Two identical distance pieces are needed on a 6 mm axle in a robot's middle joint, 24 a year.

Take the outer face of a gear's hub as datum, measuring inward. An MR106 bearing (6 x 10 x 3 mm) fills 2.8 to 5.8 mm and the next one begins at 10.2 mm; the first piece goes between them, inside the gear's 8.4 mm bore. The second goes outside, between the same first bearing and a 686 bearing 4.5 mm away; the hub's mouth, 10.4 mm wide, surrounds its first 2.8 mm. It should leave about 0.1 mm free.

The pieces turn with the axle at up to 26 rpm, while the gear round them hardly moves. They may touch only the bearings' inner rings, which are 7.2 mm across on the MR106. They carry no drive and only a few newtons along the axle. The space is greased.

One length serves both places: 4.4 mm fills the gap between the two small bearings and leaves 0.1 mm beside the larger one.

The pieces are turned from brass bar, which cuts freely, doesn't rust in the joint and is strong enough for a few newtons.

The outside is 8 mm, which leaves 0.2 mm all round in the gear's bore. A plain 8 mm end would reach past the 7.2 mm inner ring and could rub on the bearing's shield. A 0.4 mm chamfer on both outer edges brings each end face down to 7.2 mm, so it meets the inner ring alone. The same chamfers make the piece reversible.

The bore is 6.1 mm, so it slides over the axle by hand.

CAD program (CadQuery, mm):

```python
"""Bearing spacer."""

import cadquery as cq

AXLE_D = 6
JOINT_HUB = (12.2, 4.4)  # the gear hub's outside diameter, and the gap between its bearings
SPACER = (8, AXLE_D + 0.1, 0.4)  # outside, bore, chamfer
SPACER_L = JOINT_HUB[1]


def make_spacer():
    return (
        cq.Workplane("XY")
        .circle(SPACER[0] / 2)
        .extrude(SPACER_L)
        .faces("<Z or >Z")
        .edges()
        .chamfer(SPACER[2])
        .faces(">Z")
        .workplane()
        .hole(SPACER[1])
    )


result = make_spacer()
```
